- Carries one end of a gantry's bridge on a runway, with the drive that moves it.
- Datum: where bridge and runway centrelines cross; x toward the robot's front, y right as seen from there.
- Below: four guide blocks at x 88 and -24, y ±75, each with M6 threads 50 x 35 apart, 8 deep.
- Above: bridge foot, x 85 to -135. M12 screws at x 65 and -118, y ±30; 8 mm dowels at x -118, y ±75.
- Upright drive at x -275, y 14. Its 68 mm pinion works below. M8 screws at ±40 and 0 along, ±74 across; adjuster M6 at ±43, 104 to the left.
- Oiler: M6 at x -155, y 1.
- Side edges: M4 pairs at x -117 left (10 apart) and -160 right (40 apart); M6 pair at -256 right (40 apart).
- Loads: 2.7 kN at x 295, 1.2 kN at x 0; 0.8 kN along the drive axis; 2 kN along the runway at the pinion, 26 below the plate; 28 kN buffer blow on either end.
- 100 a year.

All the heavy neighbours bolt to two parallel faces, so one flat plate does the job: S235, laser-cut from 20 mm, faced on both sides to 19 mm and drilled on the mill. It is 498 x 220 mm, running from x 160 to -338.

The bridge foot lies over several block screws, so all sixteen are counterbored 6.5 deep and their heads stay below the surface. The M12 holes are tapped through the plate, giving 19 mm of thread for screws put in from above.

Behind the foot the plate becomes a tail for the drive. An 80 mm opening lets the 68 mm pinion through with room to adjust. With 0.8 kN acting 140 mm beyond the foot, the 220 x 19 section bends about 0.03 mm. The pinion's 2 kN thrust, 35.5 mm below mid-thickness, adds nearly as much. That makes about 0.05 mm, along the pinion's own axis, little enough for the gear mesh. The M4 and M6 threads for side attachments sit at mid-thickness in the edges, drilled in a jig.

The part in build123d (millimetres):

```python
"""Saddle."""

import math
from types import SimpleNamespace as Sizes
from build123d import *

PLATE = 19  # 20 mm plate, machined on both faces
TUBE = 200
PITCH = {3: 0.5, 4: 0.7, 5: 0.8, 6: 1, 8: 1.25, 10: 1.5, 12: 1.75, 14: 1.5, 16: 1.5}  # M14 and M16 are fine threads
CLEAR = {3: 3.4, 4: 4.5, 5: 5.5, 6: 6.6, 8: 9, 10: 11, 12: 13.5}
COUNTERBORE = {3: (6.5, 3.5), 6: (11, 6.5), 8: (15, 8.5), 10: (18, 10.5), 12: (20, 12.5)}  # diameter, depth
DOWEL = 8
BLOCK_HOLES = [(x, y) for x in (-25, 25) for y in (-17.5, 17.5)]
RAIL_OFF = 75  # each rail from the middle of its beam
TEETH = 30
FELT_TEETH = 18
TURN = 200
PINION_R = TURN / math.tau
FELT_R = PINION_R * FELT_TEETH / TEETH
RACK_LINE = 22
RACK_BACK = -40  # from the middle of its beam
PINION_OFF = RACK_BACK + RACK_LINE + PINION_R
FELT_OFF = RACK_BACK + RACK_LINE + FELT_R
POWER_PLUG, ENCODER_PLUG = Sizes(d=32, cable=10), Sizes(d=24, cable=7)
OPENING = 80
LIGHT_PLATE = Sizes(u=116, v=176, slots=[(u, v) for u in (-40, 0, 40) for v in (-74, 74)], bar=110, draw=(-20, 20), gap=6, draw_l=30, jack_l=25)
BAR_W, BAR_SCREW_IN = 20, 12
BRIDGE_FACE = 1430
BRIDGE_Y = BRIDGE_FACE + TUBE / 2
SADDLE_W, SADDLE_FRONT, SADDLE_REAR = 220, 1370, 1868
X_BLOCKS = (1442, 1554)
X_DRIVE_Y, X_FELT_Y = 1805, 1685
TUBE_SCREWS, FLANGE_SCREWS = ([(x, y) for x in (-30, 30)] for y in (-65, 118))  # across and along the runway
FOOT_DOWELS = [(-75, 118), (75, 118)]
SENSOR_EYE = 8  # from a switch's middle to where it senses
X_SENSORS = (1655, -355)
FLAG_SCREWS = (-5, 5)
X_FLAG_Y = X_SENSORS[0] - SENSOR_EYE
X_CAM = Sizes(y=1690, stem=56, bar=24, t=3, screws=(-20, 20))  # on the left saddle's inner edge
POWER_D = POWER_PLUG.cable
SIGNAL_D = ENCODER_PLUG.cable
AIR_D = 8
EARTH_D = 5
X_POWERS = dict.fromkeys(("left power", "Z power", "Y power", "right power"), POWER_D)
X_OTHERS = {**dict.fromkeys(("trunk", "left encoder", "Z encoder", "Y encoder", "tool", "right encoder"), SIGNAL_D), "air": AIR_D, "earth": EARTH_D}
CHAIN_SCREW_AT = 18
X_CHAIN = Sizes(layers=[X_POWERS, X_OTHERS], w=82, links=29, closes=7, fixed=150, moving=1768, level=2040, standing=False)  # on the right runway's outer face, which is otherwise bare
X_ARM = Sizes(l=70, screws=(-20, 20))
X, Y, Z = Vector(1, 0, 0), Vector(0, 1, 0), Vector(0, 0, 1)
HIGH = (Align.CENTER, Align.CENTER, Align.MAX)


def at(origin, up=Z, along=None):
    """A place whose z points up and whose x points along."""
    return Plane(origin, x_dir=along or (Y if abs(up.X) > 0.5 else X), z_dir=up).location


def bar_screws(plate):
    return [(u * (plate.bar / 2 - BAR_SCREW_IN), -plate.v / 2 - plate.gap - BAR_W / 2) for u in (-1, 1)]


def drilled(d, depth):
    Cylinder(d / 2, depth, align=HIGH, mode=Mode.SUBTRACT)


def blind_tapped(d, depth):
    drilled(d, depth)
    drilled(d - PITCH[d], depth + 3 * PITCH[d])


def counterbored(d, through):
    drilled(CLEAR[d], through)
    drilled(*COUNTERBORE[d])


SADDLE_BLOCKS = [(BRIDGE_Y - y, side * RAIL_OFF) for y in X_BLOCKS for side in (-1, 1)]
SADDLE_DRIVE = (BRIDGE_Y - X_DRIVE_Y, PINION_OFF)
SADDLE_FELT = (BRIDGE_Y - X_FELT_Y, FELT_OFF)
X_ARM_Y = X_CHAIN.moving + CHAIN_SCREW_AT


def drive_holes(plate):
    """The opening for the pinion, and the threads for a drive plate and its draw bar."""
    drilled(OPENING, PLATE)
    with Locations(*plate.slots):
        drilled(8, PLATE)
    with Locations(*bar_screws(plate)):
        drilled(6, PLATE)


with BuildPart() as saddle:
    with BuildSketch():
        with Locations((BRIDGE_Y - (SADDLE_FRONT + SADDLE_REAR) / 2, 0)):
            RectangleRounded(SADDLE_REAR - SADDLE_FRONT, SADDLE_W, 2)
    extrude(amount=PLATE)
    with Locations((0, 0, PLATE)):
        with Locations(*SADDLE_BLOCKS), Locations(*BLOCK_HOLES):
            counterbored(6, PLATE)
        with Locations(SADDLE_DRIVE):
            drive_holes(LIGHT_PLATE)
        with Locations(SADDLE_FELT):
            drilled(6, PLATE)
        with Locations(*[(-y, x) for x, y in FOOT_DOWELS]):
            drilled(DOWEL, PLATE)
        with Locations(*[(-y, x) for x, y in TUBE_SCREWS + FLANGE_SCREWS]):
            drilled(12, PLATE)
    with Locations(*[at((BRIDGE_Y - y + s, side * SADDLE_W / 2, PLATE / 2), Y * side) for side, y, screws in ((-1, X_FLAG_Y, FLAG_SCREWS), (1, X_CAM.y, X_CAM.screws)) for s in screws]):
        blind_tapped(4, 10)
    with Locations(*[at((BRIDGE_Y - X_ARM_Y + s, SADDLE_W / 2, PLATE / 2), Y) for s in X_ARM.screws]):
        blind_tapped(6, 11)

result = saddle.part
```
